At the elbow of a robot leg, a rod swings in a steel fork. Design the rod's end piece, twelve a year. The datum is the pivot pin's centre.

The fork's slot is 12.2 mm wide and 16.5 mm deep behind the pin. The fork is 22 mm across, and the slot runs right through it. The rod leaves through one open end, square to the slot's depth, and swings from there 40° toward the floor and 45° away from it. It turns on two flanged ball bearings, 6 × 13 × 5 mm, with flanges 15 × 1 mm and inner rings 5.8 mm wide. The 6 mm pin clamps both inner rings together against one cheek, and that force must not pass through the balls.

The rod's end face is 29 mm from the pin, with an M8×1 thread 22 mm deep. Its length is set there, by a few millimetres, and locked by a nut 4 mm thick. The rod pushes and pulls with up to 540 N.

Everything near the pin has to pass between the fork's cheeks. The head is a 21 mm ball with two flats 10.8 mm apart, and the neck is 10.5 mm, so both swing in the 12.2 mm slot. The ball's 10.5 mm radius stays 6 mm off the slot's floor. The neck comes closer: at 40° it passes the floor's edge with 0.3 mm to spare.

One 13.03 mm bore takes both bearings, with room for retaining compound. One flange recess is 1.0 mm deep and seats its bearing. The other is 1.5 mm deep, so that bearing finds its place from the clamped inner rings before the compound sets, and the pin's force bypasses the balls.

The M8×1 thread reaches 17 mm into the rod and leaves 4 mm behind the nut for setting the length. Its weakest section, the 6.5 mm relief, sees 540 / 33 = 16 MPa. The piece is turned from 42CrMo4, then the flats and bore are milled. Steel suits the thin rim around the recesses, which is only 0.7 mm wide at the mouth of the deeper one.

The part in FreeCAD (millimetres):

```python
"""Upper eye."""

import math
import FreeCAD as App
import Part
from FreeCAD import Vector

LEAD_IN = 0.5
SMALL_LEAD_IN = 0.3


def polar(radius, angle):
    return radius * math.cos(math.radians(angle)), radius * math.sin(math.radians(angle))


PIN_D = 6
EYE_D, EYE_W, EYE_NECK = 21, 10.8, 10.5
EYE_BEARING = (PIN_D, 13, 5)    # flanged, with an extended inner ring
EYE_FLANGE = (15, 1)
EYE_BORE = EYE_BEARING[1] + 0.03    # room for the retaining compound
EYE_FLOAT = 0.5
EYE_RECESS_D, EYE_RECESSES = EYE_FLANGE[0] + 0.25, {1: EYE_FLANGE[1] + EYE_FLOAT, -1: EYE_FLANGE[1]}
ROD_THREAD = (8, 1)
UPPER_EYE_OUT = (0, [(EYE_NECK, 19), (6.5, 21), (ROD_THREAD[0], 46, 0.6)])


def contour(steps, edge=LEAD_IN, inside=False):
    """The (diameter, z) corners of turned steps, with each outward corner chamfered; a groove's lips stay sharp."""
    z, rows = steps
    way = -1 if inside else 1
    size = [-math.inf, *(way * row[0] for row in rows), -math.inf]
    groove = [0 < k <= len(rows) and size[k - 1] > size[k] < size[k + 1] for k in range(len(size))]
    points = []
    for k, (d, end, *own) in enumerate(rows, 1):
        first, last = (0 if groove[n] else max(0, min(own[0] if own else edge, (size[k] - size[n]) / 4)) for n in (k - 1, k + 1))
        first, last = (c if c > 0.1 else 0 for c in (first, last))
        points += [(d - way * 2 * first, z), (d, z + first)] if first else [(d, z)]
        points += [(d, end - last), (d - way * 2 * last, end)] if last else [(d, end)]
        z = end
    return points


def ball_contour(ball, steps, neck=()):
    """The (diameter, z) corners of a shank, from where it leaves a ball at the origin."""
    shank = [*neck, *contour(steps, SMALL_LEAD_IN)[2:]]
    return [(shank[0][0], math.sqrt(ball ** 2 - shank[0][0] ** 2) / 2), *shank]


def ball_section(ball, steps, neck=()):
    shank = [Vector(d / 2, 0, z) for d, z in ball_contour(ball, steps, neck)]
    bottom = Vector(0, 0, -ball / 2)
    x, z = polar(ball / 2, -45)
    arc = Part.Arc(bottom, Vector(x, 0, z), shank[0]).toShape()
    outline = Part.makePolygon([*shank, Vector(0, 0, shank[-1].z), bottom])
    return Part.Face(Part.Wire([arc, *outline.Edges]))


def lead_in(diameter, mouth, inward, edge=LEAD_IN):
    return Part.makeCone(diameter / 2 + edge, diameter / 2 - edge, 2 * edge, mouth, inward)


def eye_seats(eye):
    """Two flats on the ball, one bore for both bearings, and a recess for each flange. The deeper one has the wider chamfer, and faces the pin's head."""
    for side in EYE_RECESSES:
        y = min(side * EYE_W / 2, side * (EYE_W + EYE_D) / 2)
        eye = eye.cut(Part.makeBox(EYE_D, EYE_D / 2, EYE_D, Vector(-EYE_D / 2, y, -EYE_D / 2)))
    eye = eye.cut(Part.makeCylinder(EYE_BORE / 2, EYE_W, Vector(0, -EYE_W / 2, 0), Vector(0, 1, 0)))
    for side, recess in EYE_RECESSES.items():
        inward = Vector(0, -side, 0)
        mouth = Vector(0, side * EYE_W / 2, 0)
        floor = mouth + inward * recess
        eye = eye.cut(Part.makeCylinder(EYE_RECESS_D / 2, recess, mouth, inward))
        eye = eye.cut(lead_in(EYE_RECESS_D, mouth, inward, recess + SMALL_LEAD_IN - (EYE_RECESS_D - EYE_BORE) / 2))
        eye = eye.cut(lead_in(EYE_BORE, floor, inward, SMALL_LEAD_IN))
    return eye


eye = ball_section(EYE_D, UPPER_EYE_OUT).revolve(Vector(0, 0, 0), Vector(0, 0, 1), 360)
eye = eye_seats(eye)

result = eye.removeSplitter()
Part.show(result)
```
